- Rear half of a hand lever that presses vegetables onto a cutter. It joins the pivot to a steel lug on a feed tube.
- Datum: pivot axis; forward and up positive, mm.
- Lug: 6 thick, in the middle plane, ending 107 forward, from 68 to 97 up. M6 threads at 113 and 128 forward, 82 up.
- Feed tube's back: 147 forward. Hopper rim below: 132 forward, 27 up.
- Post under the pivot: 24 wide, 40 deep, top rounded to 20; 26 over its bush flanges. It leans 2° to the rear.
- Pivot pin: 10 mm, with a 16 mm collar on the near side.
- A cam, 6 thick, must turn with the arm; its flats lie 28.3 forward and 12.8 up.
- Travel 120°, where the arm comes to rest on the post.
- Loads: 125 N down at the pivot; 1.4 kN pressing the far cheek onto its flange.
- Wet kitchen, polished look; 1,500 a year.

The arm has to straddle the post, curve over it and end in a narrow bar. That is a casting's shape: A356 aluminium, with the fits machined and the outside polished.

The fork is 44 mm wide with a 26.5 mm gap, which leaves cheeks of about 9 mm. The far cheek lies on its bush flange, and the near one keeps 0.5 mm. The hollow's front wall and shelf hold the cam's flats with 0.2 mm of play, so the cam needs no fixing of its own. Its sloping roof meets the post at 120° and is the stop.

Forward, the arm narrows to 20 × 29 mm. A 6.2 mm slit takes the lug, whose end bears on the slit's floor and shares the bending with two countersunk M6 screws. At the rear screw, 125 N × 113 mm is 14 N·m, under 10 MPa in the metal left. The section is set by casting and by room for screw heads, not by strength.

The part in CadQuery (millimetres):

```python
"""Rear arm. Here x runs to the rear and z up, with the pivot axis at x = 227.1, z = 171.1; y = 0 is the middle plane, and the near side is at -y."""

import math

import cadquery as cq


def polar(length, angle, start=(0, 0)):
    a = math.radians(angle)
    return cq.Vector(start) + cq.Vector(length * math.cos(a), length * math.sin(a))


LID_FALL = 2
KNEE = cq.Vector(-116, 117)
POST_X = 341
POST_H = 66
POST_L = 40
POST_W = 24
PIVOT_D = 10
LEVER_SWING = 120
PIVOT_COLLAR = 16
BUSH_FLANGE = 1
ARM_W, ARM_FROM, ARM_LOW, ARM_TOP, ARM_R, ARM_KINK = 20, 85, 239, 268, 86, 155
FORK_W, FORK_FRONT, FORK_REAR, FORK_LOW, FORK_TOP = 44, 195, 251, 138, 210
FORK_GAP, FORK_ROOM, FORK_R, FORK_SHELF = 26.5, 28.5, 21.5, 13
TONGUE = 6
SLOT_W = 6.2
ARM_SLOT = 120
REAR_SCREWS = [(99, 253), (114, 253)]
ARM_HOLE = 6.6  # ISO 273 for M6


def on_top(along, depth=0):
    """A point of the side view: along a line that falls 2° to the rear from KNEE, then square to it, downward."""
    return polar(depth, -90 - LID_FALL, polar(along, -LID_FALL, KNEE))


def xz(point, y=0):
    return (point.x, y, point.y)


PIVOT = on_top(POST_X, -POST_H)
BUSH_FACE = POST_W / 2 + BUSH_FLANGE


def fork_hollow():
    """The room for the post. Its far cheek lies on the bush, and its roof stops the raised lever."""
    roof, low = LEVER_SWING - LID_FALL, FORK_LOW - PIVOT.y - 1
    touch = polar(POST_L / 2, roof)
    return (
        cq.Workplane("XZ", origin=xz(PIVOT, BUSH_FACE))
        .circle(FORK_R)
        .extrude(FORK_GAP)
        .polyline([(-FORK_ROOM, low), (40, low), polar(55, roof - 90, touch), touch, (-FORK_R / 2, FORK_SHELF), (-FORK_ROOM, FORK_SHELF)])
        .close()
        .extrude(FORK_GAP)
        .faces("|Y")
        .edges()
        .filter(lambda e: e.Center().z > FORK_LOW)
        .fillet(0.8)
    )


def rear_arm_casting():
    side = (
        cq.Workplane("XZ", origin=(0, FORK_W / 2, 0))
        .polyline([(ARM_FROM, ARM_TOP), (ARM_FROM, ARM_LOW), (ARM_KINK, ARM_LOW), (FORK_FRONT, FORK_TOP), (FORK_FRONT, FORK_LOW), (FORK_REAR, FORK_LOW), (FORK_REAR, ARM_TOP)])
        .close()
        .extrude(FORK_W)
    )
    for (x, z), radius in (((FORK_REAR, ARM_TOP), ARM_R), ((FORK_FRONT, FORK_TOP), 25), ((ARM_KINK, ARM_LOW), 12), ((FORK_REAR, FORK_LOW), 3)):
        side = side.edges(cq.selectors.NearestToPointSelector((x, 0, z))).fillet(radius)

    half = [(FORK_W / 2, FORK_LOW), (FORK_W / 2, FORK_TOP), (ARM_W / 2, FORK_TOP + 7), (ARM_W / 2, ARM_TOP)]
    front = (
        cq.Workplane("YZ")
        .polyline(half + [(-y, z) for y, z in half[::-1]])
        .close()
        .extrude(FORK_REAR)
        .edges("|X and (not <Z) and (not >Z)")
        .fillet(4)
    )
    return (
        side.intersect(front)
        .faces("|Y")
        .edges()
        .filter(lambda e: e.Center().x > ARM_FROM + 1 and (e.BoundingBox().zlen > 0.1 or e.Center().z > ARM_LOW - 1))
        .fillet(1.5)
        .cut(fork_hollow())
    )


def arm_screw_holes(arm, screws, width):
    """Drills and countersinks an arm from its near side, for ISO 10642 M6."""
    near_side = cq.Workplane("XZ", origin=(0, -width / 2, 0))
    return arm.copyWorkplane(near_side).pushPoints(screws).cskHole(ARM_HOLE, 2 * 6.75, 90, depth=2 * width)


slot = cq.Workplane("XY").box(ARM_SLOT, SLOT_W, ARM_R, centered=(False, False, True)).translate((0, -TONGUE / 2, ARM_LOW))
pivot_hole = cq.Workplane("XZ", origin=xz(PIVOT, FORK_W / 2)).circle(PIVOT_D / 2).extrude(FORK_W)
collar_hole = cq.Workplane("XZ", origin=xz(PIVOT)).circle(PIVOT_COLLAR / 2).extrude(FORK_W)

arm = rear_arm_casting().cut(slot).cut(pivot_hole).cut(collar_hole)

result = arm_screw_holes(arm, REAR_SCREWS, ARM_W)
```
